For the pan and tilt joints of a camera head we need a worm, two per robot and 200 a year. It drives a bought bronze wheel: module 1.5, 60 teeth, cut for a single-start right-hand worm of 18 mm pitch diameter. The joint must hold its aim with the motor off. It runs in grease.

Measure along the worm from the point nearest the wheel's axis. Two 608 bearings, bore 8 mm and 7 mm wide, sit at -40 to -33 and at 36 to 43, and take thrust through their inner faces. A belt pulley with an 8 mm bore goes on from 49 to 65, held by an M3 set screw at 61.5. The peak torque at the wheel is 20 N m, which makes 444 N of thrust along the worm; its speed reaches 600 rpm.

Holding without a brake depends on friction in the mesh. One start on 18 mm gives a lead angle of 4.8°, just under a friction angle of about 5.3°. The margin is thin, so holding under vibration has to be tested.

A hard, smooth worm spares the bronze. It is 16MnCr5, turned with its thread, case-hardened, then ground on the journals and polished on the flanks.

The thread is 30 mm long. Full contact with 60 teeth needs about 2 × 1.5 × √61 = 23 mm. Necks of 12 mm lead to the 8 mm journals, and their shoulders pass the thrust to the bearings. At the neck the mesh forces bend the worm by about 3.5 N m, only 21 MPa.

The journal at the drive end runs on to 65 mm for the pulley. A flat, 9 mm long and 0.5 mm deep, takes the set screw, so that its burr cannot lock the pulley on.

The model, in CadQuery:

```python
"""Worm."""

import math
import cadquery as cq

MODULE = 1.5
WORM_D = 18
WORM_LEAD = math.pi * MODULE
WORM_L, WORM_NECK_D, WORM_END, WORM_FLAT = 30, 12, 65, (9, 0.5)
WORM_BEARING = (8, 22, 7)
CARRIER = (34, 86, 49)
LEAD_IN = 0.5


def contour(steps, z=0, edge=LEAD_IN):
    """Points (radius, z) of a turned face from its steps (diameter, length), with a lead-in on each edge that stands out."""
    points = []
    for k, (d, length) in enumerate(steps):
        r = d / 2
        first = k == 0 or d - steps[k - 1][0] > 2 * edge
        last = k == len(steps) - 1 or d - steps[k + 1][0] > 2 * edge
        points += [(r - edge, z), (r, z + edge)] if first else [(r, z)]
        z += length
        points += [(r, z - edge), (r - edge, z)] if last else [(r, z)]
    return points


WORM_SEATS = (3 - CARRIER[1] / 2 + WORM_BEARING[2], CARRIER[1] / 2 - WORM_BEARING[2])
WORM = contour(
    [(WORM_BEARING[0], WORM_BEARING[2]), (WORM_NECK_D, -WORM_SEATS[0] - WORM_L / 2), (WORM_D + 2 * MODULE, WORM_L), (WORM_NECK_D, WORM_SEATS[1] - WORM_L / 2), (WORM_BEARING[0], WORM_END - WORM_SEATS[1])],
    z=WORM_SEATS[0] - WORM_BEARING[2],
)
WORM_ROOT_R = WORM_D / 2 - 1.25 * MODULE
WORM_ROOT_W = 1

tip, flank = WORM_D / 2 + MODULE + 0.2, math.tan(math.radians(20))
wide = WORM_ROOT_W / 2 + (tip - WORM_ROOT_R) * flank
turn = (
    cq.Workplane("XZ")
    .polyline([(WORM_ROOT_R, -WORM_ROOT_W / 2), (tip, -wide), (tip, wide), (WORM_ROOT_R, WORM_ROOT_W / 2)])
    .close()
    .sweep(cq.Wire.makeHelix(WORM_LEAD, WORM_LEAD, WORM_D / 2), isFrenet=True)
)

worm = (
    cq.Workplane("XZ")
    .polyline(WORM + [(0, WORM[-1][1]), (0, WORM[0][1])])
    .close()
    .revolve(360, (0, 0, 0), (0, 1, 0))
)
for k in range(-4, 4):
    worm = worm.cut(turn.translate((0, 0, k * WORM_LEAD)), clean=False)

# for the pulley's set screw
flat = cq.Workplane(
    "XY", origin=(WORM_BEARING[0] / 2 - WORM_FLAT[1], 0, WORM_END - WORM_FLAT[0])
).box(2, WORM_BEARING[0], WORM_FLAT[0], centered=(False, True, False))

result = worm.cut(flat)
```
